Each arm of a toy robot wears a coloured, studded band at the wrist. The arm is an ABS shell in two halves that meet in a plane through the forearm's axis, and each half gets its own half of the band, fixed before sale for good. Measured from that axis, the arm has a groove with a round seat of 18.4 mm diameter, 6.2 mm wide. The forearm tapers, so the seat is full only for the 4 mm toward the elbow; from there the arm falls away to about 17.4 mm, and toward the fist the groove has no side. In the middle of each half, square to the joint plane, a 2.6 mm hole goes through the seat's wall, which is 1.3 mm thick there, into the hollow arm. The band is a small part in the hands of three-year-olds, who may pull at it with 30 N. One piece should fit all four places, which makes 400,000 a year.

Four equal halves per toy mean that the piece must be symmetrical from one joint face to the other, so I draw half a ring with its peg in the middle. The fist lies the same way from all four places, so the band's two edges may differ.

The arm is ABS, and so is the band: the two can be solvent-welded wherever the band lies close on the arm. With a straight bore that would be only about 4 mm of the band's 6 mm; this bore follows the arm's taper, so the weld takes the band's whole width. The peg, 2.45 mm across and 2.5 mm long, locates the band and backs up the weld. Only 1.3 mm of its length lies in the arm's wall, so its side alone has 10 mm² of joint, and 30 N would be 3 MPa there. Its end is chamfered by 0.3 mm to find the hole.

The inside radius is 9.25 mm from the elbow's edge to 1 mm past the middle, and narrows from there to 8.75 mm at the fist's edge, which leaves about 0.05 mm for solvent throughout. The band is 6 mm wide at the joint plane and, for draft, 5.7 mm in the middle, which leaves 0.1 to 0.25 mm to the groove's side toward the elbow. Its outside radius is 10.9 mm, so the wall is about 1.65 mm, and up to 1.9 mm where the bore narrows, and the edges are bevelled to give a fingernail little to catch.

The edge toward the fist needs the narrower bore: a straight one would stand some 0.5 mm off the tapering arm there, where solvent doesn't bridge the gap and a fingernail gets under the band. The band therefore goes on with its narrow end toward the fist. The other way round, that end rides on the full seat and stands nearly 3 mm off, so the mistake shows before the band is welded.

Injection moulding forms the studs with the band. Four domes stand 0.5 mm proud. The peg lies along the mould's pull and the narrowed bore opens along it, so neither needs a slide. The two outer domes undercut that pull by about 0.2 mm; whether they spring out cleanly is to be tried.

CAD program (CadQuery, mm):

```python
"""Wrist band."""

import cadquery as cq

DRAFT = 0.7
PEG_D, GLUE_GAP = 2.6, 0.15  # a glued peg's socket and its play
CUFF_D, CUFF_W, CUFF_STUDS = 21.8, 6, 8
CUFF_SEAT_D, CUFF_PEG_L = 18.4, 2.5
CUFF_FULL, CUFF_FALL = 1, 0.25  # so far past the middle the arm begins to taper, and what its radius loses per mm
KNEE_SEAM = 0.03


def turned(points):
    """A solid of revolution from (radius, height) points."""
    return cq.Workplane("XZ").polyline(points).close().revolve(360, (0, 0), (0, 1))


def make_wrist_band():
    """Half a studded band, pegged and solvent-welded to its half of the arm over all of its seat. z points to the fist."""
    r, w, seat = CUFF_D / 2, CUFF_W / 2, CUFF_SEAT_D / 2 + GLUE_GAP / 3
    band = turned([(0, -w), (r - 0.6, -w), (r - 0.1, 0.6 - w), (r, 0), (r - 0.1, w - 0.6), (r - 0.6, w), (0, w)])
    studs = cq.Workplane("XY").polarArray(r - 0.8, 180 / CUFF_STUDS, 360, CUFF_STUDS).sphere(1.3)
    bore = turned([(0, -w - 1), (seat, -w - 1), (seat, CUFF_FULL), (seat - CUFF_FALL * (w + 1 - CUFF_FULL), w + 1), (0, w + 1)])  # the bore follows the arm
    half = (
        cq.Workplane("YZ", origin=(KNEE_SEAM, 0, 0))
        .rect(2 * CUFF_D, 2 * (w - 0.01))
        .extrude(CUFF_D - KNEE_SEAM, taper=DRAFT)
    )
    peg = (
        cq.Workplane("YZ", origin=(seat - CUFF_PEG_L, 0, 0))
        .circle((PEG_D - GLUE_GAP) / 2)
        .extrude(CUFF_PEG_L + 0.5)
        .faces("<X")
        .chamfer(0.3)
    )
    return band.union(studs).cut(bore).intersect(half).union(peg)


result = make_wrist_band()
```
